A hydraulic cylinder closes a harvester head's left lower knife through a fork on the knife's hub. This part is the fork's upper cheek.

Take the hub's axis and the cylinder's centre plane as datums. The hub is cast alloy steel, 80 mm across where the cheek sits. The cylinder's pin is 30 mm in diameter and lies 85 mm from the hub's axis. The cheek's inner face must be 18 mm above the cylinder's centre plane. The pin has 68.5 mm between its head and its ring for the whole fork, which is symmetrical.

The cylinder pushes with up to 49 kN, shared by the two cheeks, and works at every tree. The knife is hardened as a whole after the fork has been fitted. 300 a year.

Half of 49 kN is 24.5 kN on this cheek. With 15 mm of thickness the pin bears with 24,500 / (30 × 15) = 54 MPa, low for S355. Two such cheeks and the gap come to 66 mm, so the pin keeps 2.5 mm for paint and thick plate.

It is a flat shape, so I cut it by laser and weld it to the hub. The bore is cut in line with the other cheek after welding and ground after the hardening, since both steps move it.

Round the pin I leave a 28 mm radius, 13 mm of steel outside the bore. From there the sides widen to 71 mm and embrace the hub over about 113 degrees. That gives a 79 mm seam on each face. The seams go only part of the way round, so their centroid lies 34 mm from the hub's axis, and the push acts 51 mm beyond it, with a moment of 1.25 kNm. Together with the push itself, this loads the two seams with up to about 575 N per mm, at their ends. But at those ends the cheek has only 1.7 mm of steel outside its bore, and a fillet with a throat of 5 mm needs 7 mm. It finds that over 94 degrees only, which raises the load to about 820 N per mm, or 164 MPa in the throat. A fillet weld that is loaded at every tree would crack at that, so the cheek as drawn is too weak at the hub.

It must become a collar of 54 mm radius that embraces the hub over 200 degrees, evenly to both sides of the pin, and stays open at the back for the knife's fin. Then the seams have 14 mm of steel beside them all the way, and carry at most about 205 N per mm, or 41 MPa. I carry the weld round both ends of the collar without a stop there.

CAD program (OpenSCAD, mm):

```openscad
// Knife lever. One cheek of a fork, welded to a lower knife's hub.
//
// The hub's axis is the z axis, and the pin lies toward x. z = 0 is the cheek's outer face,
// 33 mm above the cylinder's centre plane; z runs down to the inner face.

$fn = 192;

LUG_T = 15;
GAP = 0.2;  // on the diameter, where the cheek sits round the hub
LEAD_IN = 0.5;
HUB_R = 40;
EYE_R = 28;
EYE_PIN = 30;
LEVER = 85;

eps = 0.01;

module outline() {
    hull() {
        polygon([[22, -35.5], [LEVER, 0], [22, 35.5]]);
        translate([LEVER, 0]) circle(r = EYE_R);
    }
}

module hole(d, t) {
    translate([0, 0, -eps]) cylinder(d = d, h = t + 2 * eps);
}

// Hole H7 through a plate of thickness t, with a lead-in.
module bored(d, t) {
    hole(d, t);
    translate([0, 0, t - LEAD_IN])
        cylinder(r1 = d / 2, r2 = d / 2 + LEAD_IN + eps, h = LEAD_IN + eps);
}

module cheek() {
    difference() {
        linear_extrude(LUG_T) outline();
        hole(2 * HUB_R + GAP, LUG_T);
        translate([LEVER, 0, 0]) bored(EYE_PIN, LUG_T);
    }
}

cheek();
```
